- Reinforces the corners of the stiffening rings round a square vacuum chamber. A ring is made of channels, 60 wide and 65 deep, that butt at each corner; one knee lies on each flank of the joint.
- Datum: the point where the outer faces of two chamber walls would meet. The chamber's own bend has an outside radius of 14 mm.
- Load: each wall sends 0.1 N/mm² x 214 x 300 mm = 6.4 kN into the corner, shared by two knees.
- Heating plates start 49 mm from the datum along both walls, and come within 7 mm of the channels' flanks.
- At some corners a ceramic bush, 26 mm across, stands out of the flank 36 mm from both walls.
- Hot side of the insulation, up to 250 °C.
- Two rings, four corners, two flanks: 16 per oven, 4,800 a year.

At the corner, two channel flanges merely butt, and the chamber's bend curves away beneath them. The knee bridges that joint: a flat plate of 304, 8 mm thick, welded to both channels and to the wall.

- **Inner edge** with a 14 mm radius, so it follows the bend and bears on it all the way round.
- **Arms of 40 mm** along each wall. The plate is thicker than the 7 mm beside the heaters, so the arms must stop before them; they end 9 mm short.
- **Tapered outline:** 45 mm out at the corner, down to 8 mm at the tips, so the stiffness doesn't stop at a step.
- **Slanted outer edge.** It passes the ceramic bush with 6 mm to spare.

The shape is the same about its diagonal, so one laser-cut part fits every corner and either flank. At 4,800 a year that saves sorting. It is tumbled, then passivated with the chamber.

The model, in OpenSCAD:

```openscad
// Knee. Laps rib and leg at a corner of their ring, and leads the walls' thrust round the chamber's bend

$fn = 96;

CHAMBER_R = 10;
WALL = 4;
KNEE_T = 8;
KNEE_L = 40;
KNEE_H = 45;
KNEE_TOE = 8;

half = [[-KNEE_L, 0], [-KNEE_L, KNEE_TOE], [0, KNEE_H]];

// Quarter arc that rounds the inner corner at the origin
function bend(r, steps = $fn / 4) =
    [for (i = [0:steps]) let (a = 90 * (1 - i / steps)) [r * (cos(a) - 1), r * (sin(a) - 1)]];

module plate() {
    polygon(concat(
        bend(CHAMBER_R + WALL),
        [for (p = half) [p[1], p[0]]],
        [for (i = [len(half) - 1:-1:0]) half[i]]
    ));
}

linear_extrude(height = KNEE_T)
    plate();
```
